Ties together the top of a carrier's lift. Datum: the lift column's axis, at the plate's underside.

- Column: 100 mm square, 8 mm corners, at 45° to the carrier; slides through.
- Upper stop: screw heads stand 8 mm out of two opposite column faces and strike the underside with 2000 N together.
- Two guide posts below, on the diagonal x = y: M6 threads 85.5 from the axis, 14 either side. Rails set the posts, up to 0.5 mm off.
- Side frames below: M5 nuts at (±114, ±28).
- Front bulkhead: face at y -92, M4 at x ±90, height 5.
- M4 from above at (±44.5, ±44.5) for a collar.
- M4 from below at (±72, 80), (±92, 80) for a panel, and at (-36, 76), (-26, 66) for a sensor.
- A cover lies on top, at height 10; nothing may stand proud.
- 100 a year.

Many neighbours meet in one flat piece, so I cut it from 10 mm 6061-T6 plate by laser, drill it in a jig and counterbore it. The thickness fills the space to the cover and has room for M4 threads in the front edge.

The opening is 104 mm square: 2 mm clear of the column all round, yet the stop heads still overlap its edge by 8 - 2 = 6 mm.

The posts are placed by their rails, so their holes are 7.2 mm for M6 and the plate follows them. Counterbores 6.5 mm deep sink the 6 mm heads and leave 3.5 mm under them. At a hard stop each of the four screws holds 2000/4 = 500 N. The side frames' M5 screws are countersunk for the same flat top.

The outline is 250 x 184 mm, just enough to reach the frames and the bulkhead, with its corners cut off by 24 mm.

The model, in CadQuery:

```python
"""Head plate. Origin on its underside."""

from math import sqrt
import cadquery as cq

SIDES = (-1, 1)
CORNERS = [(-1, -1), (1, -1), (-1, 1), (1, 1)]
PITCH = {3: 0.5, 4: 0.7, 5: 0.8, 6: 1, 8: 1.25, 10: 1.5, 12: 1.75}
CLEAR = {3: 3.4, 4: 4.5, 5: 5.5, 6: 6.6, 8: 9, 10: 11}
SUNK_HEAD = 2.24  # head of ISO 10642, in diameters
FLOATING = {4: 5.5, 5: 6, 6: 7.2}  # holes for screws of pieces that settle into line before they are tightened
THREAD_L = {4: 10, 5: 8, 6: 12}  # of blind threads
COLLAR_SCREW_R = 63
PANEL_SCREWS = [(s * x, 80) for s in SIDES for x in (72, 92)]
COLUMN = 100
COLUMN_R = 8
FACE = COLUMN / 2
PLATE_T = 10
SEAT_CUT = 0.5
BLOCK_SEAT = FACE - SEAT_CUT
POST_IN = BLOCK_SEAT + 30
POST_T = 12
POST_SCREW_V = 14
POST_SINK = (12, 6.5)
SENSOR_V = 72
SENSOR_SCREWS = [(28, s * 7) for s in SIDES]
HEAD_PLATE_W, HEAD_PLATE_Y, HEAD_PLATE_CORNER, COLUMN_PLAY = 250, 92, 24, 2
FRAME_SCREWS = [(114, s * 28) for s in SIDES]
BULKHEAD_TOP_X = 90


def drill_depth(m, depth):
    """How far the tap drill goes for a blind thread of this depth."""
    return depth + 2.5 * PITCH[m]


def on_diagonal(u, v):
    """The point turned by 45 degrees about the origin."""
    return (u - v) / sqrt(2), (u + v) / sqrt(2)


POST_SCREWS = [on_diagonal(a * (POST_IN + POST_T / 2), b * POST_SCREW_V) for a, b in CORNERS]
COLLAR_SCREWS = [(a * COLLAR_SCREW_R / sqrt(2), b * COLLAR_SCREW_R / sqrt(2)) for a, b in CORNERS]
HEAD_PLATE_SCREWS = [(s * x, y) for s in SIDES for x, y in FRAME_SCREWS]
BULKHEAD_TOP_SCREWS = [(s * BULKHEAD_TOP_X, 0) for s in SIDES]
PLATE_SENSOR_SCREWS = [on_diagonal(u, SENSOR_V + v) for u, v in SENSOR_SCREWS]

# The column's outline, standing off by the play, as it lies in the body.
column_outline = (
    cq.Sketch()
    .rect(COLUMN + 2 * COLUMN_PLAY, COLUMN + 2 * COLUMN_PLAY, angle=45)
    .vertices()
    .fillet(COLUMN_R + COLUMN_PLAY)
    .reset()
)

plate = (
    cq.Workplane("XY")
    .box(HEAD_PLATE_W, 2 * HEAD_PLATE_Y, PLATE_T, centered=(True, True, False))
    .edges("|Z")
    .chamfer(HEAD_PLATE_CORNER)
    .edges("|Z")
    .fillet(5)
    .faces(">Z")
    .workplane(origin=(0, 0, PLATE_T))
    .placeSketch(column_outline)
    .cutThruAll()
    .pushPoints(POST_SCREWS)
    .cboreHole(FLOATING[6], *POST_SINK)
    .pushPoints(HEAD_PLATE_SCREWS)
    .cskHole(CLEAR[5], SUNK_HEAD * 5, 90)
    .pushPoints(COLLAR_SCREWS + PLATE_SENSOR_SCREWS + PANEL_SCREWS)
    .hole(4)
)

# Blind threads, with the tap drill's run-on.
result = (
    plate.copyWorkplane(cq.Workplane("XZ", origin=(0, -HEAD_PLATE_Y, PLATE_T / 2)))
    .pushPoints(BULKHEAD_TOP_SCREWS)
    .hole(4, THREAD_L[4])
    .pushPoints(BULKHEAD_TOP_SCREWS)
    .hole(round(4 - PITCH[4], 1), drill_depth(4, THREAD_L[4]))
)
```
